This plate ties a ladling arm's two gear cases, pivots, stops and covers together. Datum: front face, lower left corner (mm).

- Bearing housing, 95 dia, at A (288, 172), set in from behind with retaining compound, up to its 100 dia step. Pivot spigot, 62 dia, at O (420, 522), with four M8 on an 84 circle at 45°.
- Gear cases behind, held from the front by M10: from A at (±141, 0) and (±69, ±94); from O at radius 64, at 8°, 128° and 248°.
- Stop blocks in front, M12 at (120, 212), (72, 248), (476, 129), (416, 120). Each takes up to 7.3 kN, 56 out.
- Links sweep past 17 in front.
- Covers close round 540 x 600. M6, 10 behind the face: sides at y 75, 285, 495; top at x 155, 385, 418, 452. M6 from behind: y 18, x 40, 160, 410, 500; earth (40, 470).
- Two M12 lifting eyes on top, x 25 and 515; 350 kg.
- Two nameplates, M3 on 146 x 113, about (84, 384) and (84, 532).
- 200 a year.

Most features here are positions on one flat face, so I cut the plate by laser from S235 and bore the two pilots, 95 and 62, on the mill. They set the distance between the axes, which a laser edge wouldn't hold well enough.

The thickness comes from the edges. An M12 lifting eye in the top edge leaves 4 mm of steel each side in a 20 mm plate; in 16 mm it would leave 2. The same 20 mm gives the stop blocks' M12 screws a full-depth thread, and puts the M6 cover screws on the plate's middle.

The nine M10 heads lie in 17.5 mm counterbores 10.5 deep, so they end below the face and the links keep all of their 17 mm. Each pilot has its lead-in where its spigot enters: 1 mm at the front for the pivot, and 0.5 mm at the back for the bearing housing, which comes from behind and would meet a sharp edge if both bores had theirs at the front. The 0.5 mm leaves 1.5 of the step's 2.5 mm to bear on, since the step's rim is chamfered 0.5 too; a lead-in of 1 mm would leave 1.

The M3, M6 and eye threads are blind. The lower nameplate's M3 holes are threaded 7 deep and drilled 8.5. At that depth the upper one's hole at (157, 588.5) would cut 1.4 mm into the M6 hole in the top edge at x 155, which starts 7 behind the face. So the upper nameplate's four holes are threaded 4.5 deep and drilled 6, which leaves about 1 mm of steel before the M6. They take M3 x 5 screws, which reach 4.2 mm into the thread through a 0.8 mm nameplate; screws 6 long would bottom before they clamp it.

The plate is painted white, except in the bores and threads, on the seats of the gear cases, bearing housing, pivot and stop blocks, and on a spot round the earth screw. These stay bare, so that the fits hold, the screws keep their preload and the earth lug has steel to bond to.

The part in CadQuery (millimetres):

```python
"""Front plate."""

import math
import cadquery as cq

PITCH = {3: 0.5, 4: 0.7, 5: 0.8, 6: 1, 8: 1.25, 10: 1.5, 12: 1.75, 16: 2}
TAP_DRILL = {3: 2.5, 4: 3.3, 5: 4.2, 6: 5, 8: 6.8, 10: 8.5, 12: 10.2, 16: 14}
CLEARANCE = {3: 3.4, 4: 4.5, 5: 5.5, 6: 6.6, 8: 9, 10: 11, 12: 13.5}
COUNTERBORE = {5: 10, 6: 11, 8: 14, 10: 17.5, 12: 20}
A, O = (288, 172), (420, 522)
CRANK_DIP, CRANK_REACH = 8, 143
WIDTH = 540
HEIGHT = 600
PLATE = 20
EYEBOLT_X = (25, WIDTH - 25)
EDGE_SCREW_Y, SIDE_SCREW_Z, HOOD_SCREW_X = 10, (75, 285, 495), (155, WIDTH - 155)
NAMEPLATE_AT = (84, 384)
SPARE_PLATE_AT = (84, 532)
SPARE_PLATE_THREAD = 4.5  # for M3 x 5; its drill stops short of the M6 hole in the top edge
NAMEPLATE_HOLES = (146, 113)
PAN_SCREW_X, PAN_SCREW_Z, EARTH_AT = (40, 160, 410, 500), 18, (40, 470)
STOP_SCREW_PITCH = 60
STOP_OFF = 69
STOPS = ((CRANK_REACH, 188, 1), (CRANK_DIP, 150, -1))
ARM_SCREWS = [(141, 0), (69, 94), (-69, 94), (-141, 0), (-69, -94), (69, -94)]
TILT_SCREWS = [(64 * math.cos(math.radians(a)), 64 * math.sin(math.radians(a))) for a in (8, 128, 248)]
TILT_PILOT = 62
HOUSING_D = 95
PIVOT_CIRCLE = 84
HOOD_GLAND = (435, 624)
GLAND_PLATE_SCREWS = 34


def polar(start, length, angle):
    return start[0] + length * math.cos(math.radians(angle)), start[1] + length * math.sin(math.radians(angle))


def circle(d, count, start=0):
    return [polar((0, 0), d / 2, start + k * 360 / count) for k in range(count)]


def grid(dx, dy, at=(0, 0)):
    return [(at[0] + i * dx / 2, at[1] + j * dy / 2) for i, j in ((-1, -1), (1, -1), (1, 1), (-1, 1))]


STOP_PLACES = [(polar(polar(A, along, angle), STOP_OFF, angle + 90 * side), angle + 90 - 90 * side) for angle, along, side in STOPS]
STOP_SCREWS = [polar(at, way * STOP_SCREW_PITCH / 2, angle) for at, angle in STOP_PLACES for way in (-1, 1)]

# Workplanes on the plate's faces, all looking outwards
FRONT = cq.Workplane("XY")
BACK = cq.Workplane("YX", origin=(0, 0, -PLATE))  # local (y, x)
LEFT = cq.Workplane("ZY", origin=(0, 0, -EDGE_SCREW_Y))  # local (z, y)
RIGHT = cq.Workplane("YZ", origin=(WIDTH, 0, -EDGE_SCREW_Y))  # local (y, z)
TOP = cq.Workplane("ZX", origin=(0, HEIGHT, -EDGE_SCREW_Y))  # local (z, x)
TOP_MIDDLE = cq.Workplane("ZX", origin=(0, HEIGHT, -PLATE / 2))  # local (z, x)


def tapped(body, face, points, m, depth):
    return (
        body.copyWorkplane(face)
        .pushPoints(points).hole(m, depth)
        .pushPoints(points).hole(TAP_DRILL[m], depth + 3 * PITCH[m])
    )


NAMEPLATE_SCREWS = grid(*NAMEPLATE_HOLES, NAMEPLATE_AT)
CASE_SCREWS = [(at[0] + x, at[1] + y) for at, screws in ((A, ARM_SCREWS), (O, TILT_SCREWS)) for x, y in screws]
FLANGE_SCREWS = [(O[0] + x, O[1] + y) for x, y in circle(PIVOT_CIRCLE, 4, 45)]
GLAND_PLATE_X = [HOOD_GLAND[0] + way * GLAND_PLATE_SCREWS / 2 for way in (-1, 1)]
PLATE_BLIND_HOLES = [
    (FRONT, NAMEPLATE_SCREWS, 3, 7),
    (FRONT, grid(*NAMEPLATE_HOLES, SPARE_PLATE_AT), 3, SPARE_PLATE_THREAD),
    (LEFT, [(0, y) for y in SIDE_SCREW_Z], 6, 12.5),
    (RIGHT, [(y, 0) for y in SIDE_SCREW_Z], 6, 12.5),
    (TOP, [(0, x) for x in (*HOOD_SCREW_X, *GLAND_PLATE_X)], 6, 12.5),
    (BACK, [(PAN_SCREW_Z, x) for x in PAN_SCREW_X] + [(EARTH_AT[1], EARTH_AT[0])], 6, 12.5),
    (TOP_MIDDLE, [(0, x) for x in EYEBOLT_X], 12, 24),
]

plate = cq.Workplane("XY", origin=(0, 0, -PLATE)).box(WIDTH, HEIGHT, PLATE, centered=False)

# The bearing housing enters from behind, the pivot from the front
plate = (
    plate.copyWorkplane(FRONT).pushPoints([A]).hole(HOUSING_D)
    .faces("<Z").edges("%CIRCLE").chamfer(0.5)
)
plate = (
    plate.copyWorkplane(FRONT).pushPoints([O]).hole(TILT_PILOT)
    .faces(">Z").edges("%CIRCLE").edges(cq.selectors.RadiusNthSelector(0)).chamfer(1)
)

plate = (
    plate.copyWorkplane(FRONT)
    .pushPoints(CASE_SCREWS).cboreHole(CLEARANCE[10], COUNTERBORE[10], 10.5)
    .pushPoints(FLANGE_SCREWS).hole(8)
    .pushPoints(STOP_SCREWS).hole(12)
)

for face, points, m, depth in PLATE_BLIND_HOLES:
    plate = tapped(plate, face, points, m, depth)

result = plate
```
